A 15 kg grinding head lies in a wooden case that is carried by a handle on one end. The head then hangs towards the opposite end wall, and this block, in the corner of back wall and end wall, must help to stop it.

- The head's flat rear face is a disc 150 mm across. Its centre is 141 mm from the end wall, 89 above the floor and 94 from the back wall.
- That face leans 10.5° from upright, its top nearer to the end wall.
- A rubber pad, 12 mm thick, 28 wide and 25 high, goes between disc and block, its top level with the disc's centre.
- A second such pad sits on an upright face above the first.
- Behind the disc, keep 46 mm clear round the head's axis.
- Load: 70 N, more in jolts.
- 100 a year.

The load runs along the case, so the block should lead it straight into the end wall. I use planed beech, 28 mm thick to match the pad, with its grain along the back wall. It is glued to that wall and butts against the end wall, so the push goes through the wood lengthwise.

The main part is 96 mm long and 114 high. A heel, 89 mm high, reaches 33 mm further forward at its top and 50 at its foot. Its front slopes 10.5°, so the pad meets the disc flat. The step above the heel is 25 mm high and takes the second pad.

At 28 mm thick the block stays 20 mm outside the clear space round the axis. The price is that the disc overlaps only the inner 9 mm of the pad at its top and, as the disc is round, about 5 mm at its lower edge.

The model, in CadQuery:

```python
"""Stop block."""

from math import cos, radians, sin, tan
import cadquery as cq

PLATE_END = 253
CASE_L = 445
WALL = 18
PANEL_T = 9
PANEL_Z = 6
INNER_X, FLOOR = CASE_L / 2 - WALL, PANEL_Z + PANEL_T
STOP_BLOCK = (96, 28, 114)
STOP_PAD = (25, 28, 12)
HEEL_H = STOP_BLOCK[2] - STOP_PAD[0]  # the heel's pad bears the head's rear disc when the case hangs by its handle
TILT = 10.5
NOSE_AT = (-185.5, 0, 150)
SINK = 0.1
HEEL_X = NOSE_AT[0] + (PLATE_END + STOP_PAD[2] - SINK + (FLOOR + HEEL_H - NOSE_AT[2]) * sin(radians(TILT))) / cos(radians(TILT))


def make_stop_block(x):
    """It stands at x, measured from the middle of the case towards the end wall, and its heel reaches out from there.

    Its own origin is at the foot of the main part's front face: on the floor, 96 mm from the end wall and 14 from the back wall.
    """
    length, thick, height = STOP_BLOCK
    return (
        cq.Workplane("XZ")
        .polyline([
            (HEEL_X - x - HEEL_H * tan(radians(TILT)), 0),
            (length, 0),
            (length, height),
            (0, height),
            (0, HEEL_H),
            (HEEL_X - x, HEEL_H),
        ])
        .close()
        .extrude(thick / 2, both=True)
    )


result = make_stop_block(INNER_X - STOP_BLOCK[0])
```
